The right drive module of a robot vacuum needs a cover for its gearbox, 500,000 a year. From the wheel's axis (x to the motor, y up, z inward from the hub's outer face) it closes a housing at z 24.7 whose ends have radii of 20.5 mm at (0, 0) and 15 mm at (54, 0). It supports a 3 × 6 × 4 mm bush at (0, 0) from z 27.3, and 2 mm gear pins ending at (42.56, −1.21, 34), (31, 2, 34.4) and (16.89, −3.24, 30.6); a gear 17.7 mm across on the second pin reaches z 32. A 17.2 mm encoder board lies at (54, 0), z 33.3. Five 2.2 mm screws, two of them through the board's lid, hold the cover on housing bosses that end at (−9.35, ±16.19, 26.8), (30, −12.6, 28.2), (46.31, 10.98, 28.2) and (50.53, −12.94, 28.2); the housing's sockets for 2.5 mm dowels open at (−16.1, 0) and (64.3, 0), z 28.2. At (13.2, 11.3), z 40.6, the cover works a switch and meets the drop stop with 11 N, and at (15, 22) and (−2, 33) it meets the ride stop with 7 N. The mould opens along z.

Most of the gearbox needs a roof only 30 mm from the hub's face, so the cover is a flat 1.5 mm shell that rises where something stands taller: a 23 mm bulge to z 34 over the second pin's gear, and a well to z 37 for the board. Injection-moulded PC-ABS gives these shapes and the bearing seats in one piece, with little shrinkage between them.

A hollow peg reaches z 42.5 for the switch and the drop stop. With 11 N about 7 mm above its thick foot, it sees about 4 MPa. Two gussets brace it. The ride stop meets a fin 3.5 mm thick, on two low lands.

Two moulded dowels 80.4 mm apart enter the housing before the axle and pins reach their seats, so the cover can be set on by hand. Each gear runs on a small ring around its pin's socket.

CAD program (CadQuery, mm):

```python
"""Right cover."""

import math
import cadquery as cq

DRAFT = 1  # degrees on short moulded walls
LAND = 2.9  # the length without draft in a seat that grips
SEAT_PLAY = 0.04  # bushes and pins are clear of their bores, so that the bosses stay under 0.4% of strain
CRUSH = 0.06  # across the crush ribs that hold them
CRUSH_RIB_D = 0.5
WALL = 1.5
MOTOR_AT = (54, 0)
WHEEL_END_R = 20.5
MOTOR_END_R = 15
FLOOR_Z = 21.5  # outer face of the floor, and the housing's parting
SEAM_Z = 24.7
COVER_Z = 30
CEILING_Z = COVER_Z - WALL
TONGUE_PLAY = 0.15
DOWELS_AT = [(-16.1, 0), (64.3, 0)]  # moulded on the cover
DOWEL_D = 2.5
DOWEL_L = 5  # they enter before the axle and the pins do
DOWEL_DRAFT = 0.5
MOTOR_FACE_Z = 20
BULGE_R = 11.6
BULGE_Z = 34
BULGE_CEILING = BULGE_Z - 1.6
WELL_R = 10
WELL_Z = 37
WELL_BORE_R = 8.8
WELL_THROAT_R = 7.5
WELL_RIB_ANGLE = 70
SLOT_ANGLE = -55  # where the encoder's wires leave
WIRE_SLOT_W = 5
EAR_ANGLES = (125, -105)
EAR_R = 13.4
EAR_Z = 33
LID_T = 1.2
LID_PLAY = 0.15
PEG_AT = (13.2, 11.3)
PEG_D = 6.4
PEG_CORE_D = 5.7
PEG_RIB_W = 3.4
PEG_RIB_Z = 40.6
PEG_Z = 42.5
PEG_NOSE_TAPER = 14
FIN = [(21.7, 17.4), (21.7, 20.2), (9.1, 24.8), (3.2, 31.9), (-6.8, 34.7), (-7.5, 32), (-2, 19.5), (8, 18.8)]
FIN_T = 3.5
FIN_LAND = (0.3, 1.8, 1.2)  # on the two faces that meet the ride stop: high, wide, and short of each end
FIN_POCKETS = [[(-5.9, 32.9), (-3.5, 27.2), (4.8, 27.7), (2.4, 30.7)], [(-2.9, 25.9), (-1.1, 21.8), (3, 21.6), (3, 26.3)], [(4.3, 21.4), (13, 20.8), (8.2, 23.5), (5.7, 26.4), (4.3, 26.3)]]
SCREW_CLEAR_D = 2.4
SCREW_HEAD_ROOM_D = 4.6
SCREW_BOSS_D = 4.6
SCREW_BUMP_R = 3.7
END_BOSS_TOP = 26.8
HIGH_BOSS_TOP = 28.2  # under the middle screw and the lid's two
END_SEAT_Z = 28.2
MID_SEAT_Z = 31.2
END_SCREW_R = 18.7
END_SCREW_ANGLE = 120
MID_SCREW_AT = (30, -12.6)
STAGES = [(0.5, 10, 36), (0.5, 14, 34), (0.7, 12, 31), (0.8, 12, 31)]
SHIFT = 0.3  # plus on pinions, minus on wheels
SECOND_AT = (31, 2)  # under the bulge
FIRST_Z = (22.9, 24.6, 32)  # wheel below, pinion above
SECOND_Z = (25.1, 29, 32)  # pinion below, wheel above
THIRD_Z = (17.7, 25.1, 28.5)  # pinion below, wheel above
END_PLAY = 0.15  # at each end of a gear
GEAR_RECESS = 0.4  # in the floor under the first gear and the ceiling over the third
PIN_L = (14, 12, 16)
PIN_Z = (MOTOR_FACE_Z, 22.4, 14.6)  # the first is pressed flush, and stands on the motor's face
PIN_SOCKET_D = 2.08  # in the cover, which carries each pin's far end
PIN_END_ROOM = 0.4
PIN_BOSS_D = 4.6
THRUST_BOSS_D = 5.6  # in the cover, round each pin's socket
GATE_RELIEF = (4.2, 0.4, 30)  # in that boss, clear of the stub of the gear's ring gate: diameter, depth and slope of its wall
COVER_BUSH = (3, 6, 4)
COVER_BUSH_RIBS = 4
COVER_BUSH_Z = 27.3
BOARD_Z = 33.3  # the ledge that it lies on


def polar(r, angle, about=(0, 0)):
    return about[0] + r * math.cos(math.radians(angle)), about[1] + r * math.sin(math.radians(angle))


def bearing(a, b):
    return math.degrees(math.atan2(b[1] - a[1], b[0] - a[0]))


def between(a, ra, b, rb):
    """The point ra from a and rb from b, to the right of the line from a to b."""
    d = math.dist(a, b)
    return polar(ra, bearing(a, b) - math.degrees(math.acos((ra**2 + d**2 - rb**2) / (2 * ra * d))), a)


CENTRES = [m * (small + large) / 2 for m, small, large in STAGES]
FIRST_AT = between(SECOND_AT, CENTRES[1], MOTOR_AT, CENTRES[0])
THIRD_AT = between((0, 0), CENTRES[3], SECOND_AT, CENTRES[2])
PIN_AT = [FIRST_AT, SECOND_AT, THIRD_AT]
GEAR_Z = [FIRST_Z, SECOND_Z, THIRD_Z]
EARS_AT = [polar(EAR_R, angle, MOTOR_AT) for angle in EAR_ANGLES]
END_SCREWS_AT = [polar(END_SCREW_R, way * END_SCREW_ANGLE) for way in (1, -1)]
SCREW_BOSSES = [*((at, END_BOSS_TOP) for at in END_SCREWS_AT), (MID_SCREW_AT, HIGH_BOSS_TOP), *((at, HIGH_BOSS_TOP) for at in EARS_AT)]  # place and top
FLANK_ANGLE = math.degrees(math.acos((WHEEL_END_R - MOTOR_END_R) / MOTOR_AT[0]))  # where the flanks leave the round ends


def tip_r(stage):
    """Radius over the teeth of a stage's wheel."""
    module, _, count = STAGES[stage]
    return module * (count / 2 + 1 - SHIFT)


def together(tools):
    """Several bodies on one workplane."""
    group = cq.Workplane("XY")
    for tool in tools:
        group = group.add(tool)
    return group


def disc(at, d, start, end, taper=DRAFT):
    """A round post from the height start to end; it narrows on the way by its taper."""
    height = abs(end - start)
    foot = cq.Vector(at[0], at[1], min(start, end))
    if not taper:
        return cq.Workplane(obj=cq.Solid.makeCylinder(d / 2, height, foot))
    radii = [d / 2, d / 2 - height * math.tan(math.radians(taper))]
    low, high = radii if end > start else radii[::-1]
    return cq.Workplane(obj=cq.Solid.makeCone(low, high, height, foot))


def drafted(corners, start, end):
    """A drafted body whose plan is arcs and their tangents.

    Each corner is a centre, a radius (negative in a hollow corner) and the directions of the wall at its two ends.
    """
    (low, low_inset), (high, high_inset) = sorted([(start, 0), (end, abs(end - start) * math.tan(math.radians(DRAFT)))])
    sides = []
    for corner, following in zip(corners, [*corners[1:], corners[0]]):
        centre, r, first, last = corner
        next_centre, next_r, next_first, _ = following
        cone = cq.Solid.makeCone(
            abs(r - low_inset), abs(r - high_inset), high - low, cq.Vector(*centre, low), cq.Vector(0, 0, 1), abs(last - first)
        ).rotate(cq.Vector(*centre, 0), cq.Vector(*centre, 1), min(first, last) + (180 if r < 0 else 0))
        sides.append(cq.Workplane(obj=cone).faces("%CONE").val())
        flank = [
            cq.Vector(*polar(r - low_inset, last, centre), low),
            cq.Vector(*polar(next_r - low_inset, next_first, next_centre), low),
            cq.Vector(*polar(next_r - high_inset, next_first, next_centre), high),
            cq.Vector(*polar(r - high_inset, last, centre), high),
        ]
        sides.append(cq.Face.makeFromWires(cq.Wire.makePolygon(flank, close=True)))
    ends = []
    for z in (low, high):
        rim = [e for side in sides for e in side.Edges() if abs(e.Center().z - z) < 1e-4]
        ends.append(cq.Face.makeFromWires(cq.Wire.assembleEdges(rim)))
    return cq.Workplane(obj=cq.Solid.makeSolid(cq.Shell.makeShell([*sides, *ends])))


def outline(points, r, start, end):
    """A drafted polygon, with its corners rounded."""
    turns = sum(a[0] * b[1] - b[0] * a[1] for a, b in zip(points, [*points[1:], points[0]]))
    points = points if turns > 0 else points[::-1]
    corners = []
    for before, at, after in zip([points[-1], *points[:-1]], points, [*points[1:], points[0]]):
        first = bearing(before, at) - 90
        turn = (bearing(at, after) - bearing(before, at) + 180) % 360 - 180
        radius = math.copysign(r, turn)
        centre = polar(-radius / math.cos(math.radians(turn / 2)), first + turn / 2, at)
        corners.append((centre, radius, first, first + turn))
    return drafted(corners, start, end)


def arm(inset, start, end):
    """The gearbox in plan: two round ends and their tangents."""
    big, small = WHEEL_END_R - inset, MOTOR_END_R - inset
    return drafted([((0, 0), big, FLANK_ANGLE, 360 - FLANK_ANGLE), (MOTOR_AT, small, -FLANK_ANGLE, FLANK_ANGLE)], start, end)


def bar(a, b, width, start, end):
    """A drafted strip from a to b."""
    length, height, way = math.dist(a, b), abs(end - start), math.copysign(1, end - start)
    inset = height * math.tan(math.radians(DRAFT))
    x, y = (b[0] - a[0]) / length, (b[1] - a[1]) / length
    plane = cq.Plane(origin=(a[0], a[1], start), xDir=(x, y, 0), normal=(way * y, -way * x, 0))
    return cq.Workplane(plane).wedge(
        length, height, width, inset, inset, length - inset, width - inset, centered=(False, False, True)
    )


def strip(a, b, width, z):
    """The outline of a strip from a to b."""
    side = bearing(a, b) + 90
    corners = [polar(way * width / 2, side, end) for way, end in ((1, a), (-1, a), (-1, b), (1, b))]
    return cq.Wire.makePolygon([cq.Vector(*corner, z) for corner in corners], close=True)


def lead_in(at, d, z, size=0.3):
    """A chamfer at the mouth of a bore that opens downward."""
    return disc(at, d + 2 * size, z, z + size + 0.1, 45)


def make_right_cover():
    slope = (SEAM_Z - FLOOR_Z) * math.tan(math.radians(DRAFT))
    bumps = together(disc(at, 2 * SCREW_BUMP_R, SEAM_Z, COVER_Z) for at in (*END_SCREWS_AT, EARS_AT[1]))
    cover = arm(slope, SEAM_Z, COVER_Z).union(bumps).faces(">Z").edges().fillet(0.6)

    # stop fin
    cover = cover.union(outline(FIN, 0.8, SEAM_Z, SEAM_Z + FIN_T).faces(">Z").edges().fillet(0.5))
    high, wide, short = FIN_LAND
    cover = cover.union(together(
        bar(polar(short, bearing(a, b), a), polar(-short, bearing(a, b), b), 2 * high, SEAM_Z, SEAM_Z + wide)
        for a, b in (FIN[1:3], FIN[3:5])
    ))
    cover = cover.cut(together(outline(pocket, 0.5, SEAM_Z + FIN_T, SEAM_Z + WALL) for pocket in FIN_POCKETS))

    # bulges over the second gear and the first gear's pinion
    cover = cover.union(disc(SECOND_AT, 2 * BULGE_R, CEILING_Z, BULGE_Z).faces(">Z").edges().fillet(0.6))
    cover = cover.union(disc(FIRST_AT, 12, CEILING_Z, BULGE_Z))

    # encoder well, its rib, and the bosses of the lid's screws
    cover = cover.union(disc(MOTOR_AT, 2 * WELL_R + 0.3, CEILING_Z, WELL_Z))
    cover = cover.union(disc(polar(WELL_R - 0.5, WELL_RIB_ANGLE, MOTOR_AT), 2.4, CEILING_Z, WELL_Z))
    cover = cover.union(together(disc(at, 5.2, CEILING_Z, EAR_Z) for at in EARS_AT))
    cover = cover.union(together(
        bar(polar(WELL_R - 1, angle, MOTOR_AT), at, 2.4, CEILING_Z, EAR_Z) for angle, at in zip(EAR_ANGLES, EARS_AT)
    ))

    # ribbed peg with its gussets
    cover = cover.union(disc(PEG_AT, PEG_CORE_D, PEG_RIB_Z, CEILING_Z, -DRAFT))
    cover = cover.union(disc(PEG_AT, PEG_CORE_D, PEG_RIB_Z, PEG_Z, PEG_NOSE_TAPER).faces(">Z").edges().fillet(0.6))
    ribs = (
        bar(polar(PEG_D, 180, PEG_AT), polar(PEG_D, 0, PEG_AT), PEG_RIB_W, CEILING_Z, PEG_RIB_Z)
        .union(bar(polar(PEG_D, 270, PEG_AT), polar(PEG_D, 90, PEG_AT), PEG_RIB_W, CEILING_Z, PEG_RIB_Z))
        .intersect(disc(PEG_AT, PEG_D + 0.4, CEILING_Z, PEG_RIB_Z))
    )
    cover = cover.union(ribs)
    cover = cover.union(disc(PEG_AT, PEG_D + 0.6, CEILING_Z, BULGE_Z - 0.5))
    for angle in (190, 270):
        feet = [strip(PEG_AT, polar(reach, angle, PEG_AT), t, z) for reach, t, z in ((8, 1.5, COVER_Z), (2.3, 1.2, PEG_Z - 1))]
        cover = cover.union(cq.Workplane(obj=cq.Solid.makeLoft(feet, True)))

    # the inside
    cover = cover.cut(arm(WALL, SEAM_Z, CEILING_Z))
    cover = cover.cut(disc(SECOND_AT, 2 * (BULGE_R - 1.35), CEILING_Z, BULGE_CEILING))
    cover = cover.cut(disc(FIRST_AT, 9.4, CEILING_Z, BULGE_CEILING))
    cover = cover.cut(disc(THIRD_AT, 2 * tip_r(2) + 1, CEILING_Z, CEILING_Z + GEAR_RECESS))
    cover = cover.cut(disc(PEG_AT, 3, CEILING_Z, PEG_Z - WALL))
    cover = cover.cut(disc(MOTOR_AT, 2 * WELL_THROAT_R + 0.2, CEILING_Z, BOARD_Z))
    cover = cover.cut(disc(MOTOR_AT, 2 * WELL_BORE_R + 0.1, WELL_Z, BOARD_Z))
    cover = cover.cut(bar(MOTOR_AT, polar(WELL_R + 1, SLOT_ANGLE, MOTOR_AT), WIRE_SLOT_W + 0.1, WELL_Z, BOARD_Z))
    for at in EARS_AT:
        cover = cover.cut(bar(MOTOR_AT, at, WIRE_SLOT_W + 0.1, WELL_Z, WELL_Z - LID_T - 2 * LID_PLAY))

    # seat of the axle's small bush: straight for its land, then drafted up to a chamfered mouth
    bush_bore, bush_d, bush_l = COVER_BUSH
    seat_top = COVER_BUSH_Z + bush_l
    rest, bore = bush_l - LAND, bush_d + SEAT_PLAY
    cover = cover.union(disc((0, 0), bush_d + 3.2, CEILING_Z, seat_top + WALL).faces(">Z").edges().fillet(0.8))
    cover = cover.union(disc((0, 0), bush_d + 3, CEILING_Z, COVER_BUSH_Z))
    cover = cover.cut(disc((0, 0), bore, seat_top, COVER_BUSH_Z + rest, 0))
    cover = cover.cut(disc((0, 0), bore, COVER_BUSH_Z + rest, COVER_BUSH_Z, -DRAFT))
    cover = cover.cut(lead_in((0, 0), bore + 2 * rest * math.tan(math.radians(DRAFT)), COVER_BUSH_Z))
    # round ribs along the bore, which centre and grip the bush
    ribs_at = [polar((bush_d - CRUSH + CRUSH_RIB_D) / 2, (k + 0.5) * 360 / COVER_BUSH_RIBS) for k in range(COVER_BUSH_RIBS)]
    cover = cover.union(together(disc(at, CRUSH_RIB_D, COVER_BUSH_Z + 0.5, seat_top, 0) for at in ribs_at))
    cover = cover.cut(disc((0, 0), bush_bore + 0.8, seat_top, seat_top + 0.4))

    # sockets of the gear pins; each gear runs on the ring outside the relief
    relief_d, relief_depth, relief_slope = GATE_RELIEF
    ceilings = (BULGE_CEILING, BULGE_CEILING, CEILING_Z + GEAR_RECESS)
    faces = [gear_z[2] + END_PLAY for gear_z in GEAR_Z]
    tips = [pin_z + pin_l + PIN_END_ROOM for pin_z, pin_l in zip(PIN_Z, PIN_L)]
    sockets = list(zip(PIN_AT, ceilings, faces, tips))
    cover = cover.union(together(disc(at, PIN_BOSS_D - 0.4, ceiling, tip + 1) for at, ceiling, _, tip in sockets))
    cover = cover.union(together(disc(at, THRUST_BOSS_D, ceiling, face) for at, ceiling, face, _ in sockets))
    cover = cover.cut(together(disc(at, relief_d, face, face + relief_depth, relief_slope) for at, _, face, _ in sockets))
    cover = cover.cut(together(disc(at, PIN_SOCKET_D, face, tip, 0) for at, _, face, tip in sockets))
    cover = cover.cut(together(lead_in(at, PIN_SOCKET_D, face + relief_depth, 0.2) for at, _, face, _ in sockets))

    # dowels
    cover = cover.union(together(
        disc(at, DOWEL_D, CEILING_Z, CEILING_Z - DOWEL_L, DOWEL_DRAFT).faces("<Z").edges().chamfer(0.4) for at in DOWELS_AT
    ))

    # screw seats, which bear on the housing's bosses
    cover = cover.union(disc(MID_SCREW_AT, SCREW_HEAD_ROOM_D + 0.4, COVER_Z, MID_SEAT_Z))
    cover = cover.union(together(
        disc(at, 2 * SCREW_BUMP_R - 0.4 if at in END_SCREWS_AT else SCREW_BOSS_D + 0.8, CEILING_Z, top) for at, top in SCREW_BOSSES
    ))
    cover = cover.cut(together(disc(at, SCREW_BOSS_D + 2 * TONGUE_PLAY, SEAM_Z, top) for at, top in SCREW_BOSSES))
    cover = cover.cut(together(disc(at, SCREW_CLEAR_D + 0.2, top, EAR_Z) for at, top in SCREW_BOSSES))
    cover = cover.cut(together(disc(at, SCREW_HEAD_ROOM_D, COVER_Z, END_SEAT_Z) for at in END_SCREWS_AT))
    return cover


result = make_right_cover()
```
